- Passes a piston rod's pull and push to one finger of an air gripper. 20,000 a year: each gripper has two, side by side on one pin, one for each finger.
- Pin: 2 mm, hardened, held in two cheeks 4.6 apart. Datum: midway between them.
- Finger: a hard steel arm 1.6 thick, from 0.1 to 1.7 off the datum, with a ground slot 3.6 wide. The other finger's arm is its mirror across the datum.
- The slots shift along the rollers in opposite directions at every stroke.
- Load: up to 60 N, alternating between the slot's flanks, with little rattle allowed; 121 N if one finger jams.
- Grease for life.

Because the two slots move in opposite directions, a single long roller would always skid in one of them. Two short ones can each roll.

Two rollers of 2.2 fill the 4.6 between the cheeks with 0.2 to spare, and each covers its own arm. The outside is 3.57, so it has 0.03 of play in the slot. The bore adds 0.1 on the pin, so 0.13 is taken up at each reversal: a small knock, which the grease softens but doesn't remove.

The contact is small. On 1.5 mm of width, inside the roller's chamfer, 121 N gives a line pressure of 0.418 × √(121 × 210,000 / (1.5 × 1.785)) = 1,290 MPa, so both sides must be hard. I turn the roller from 100Cr6, harden it and grind the outside. The bore is too small to grind; at 2.1 it has room on the pin for what hardening moves. Edges are broken by 0.15.

The part in FreeCAD (millimetres):

```python
"""Centre roller. Its axis is z; the origin is at its own middle, about 1.1 from the brief's datum."""

import FreeCAD as App
import Part
from FreeCAD import Vector

EDGE_BREAK = 0.15
RUNNING_PLAY = 0.03
ARM_SLOT_W = 3.6
ROLLER_BORE = 2.1  # too small to grind, so it has play for what hardening moves
CENTRE_ROLLER_D = ARM_SLOT_W - RUNNING_PLAY
CENTRE_ROLLER_L = 2.2
d = CENTRE_ROLLER_D
bore = ROLLER_BORE
length = CENTRE_ROLLER_L

base = Vector(0, 0, -length / 2)
ring = Part.makeCylinder(d / 2, length, base).cut(Part.makeCylinder(bore / 2, length, base))
ring = ring.makeChamfer(EDGE_BREAK, [e for e in ring.Edges if isinstance(e.Curve, Part.Circle)])

result = ring
Part.show(result)
```
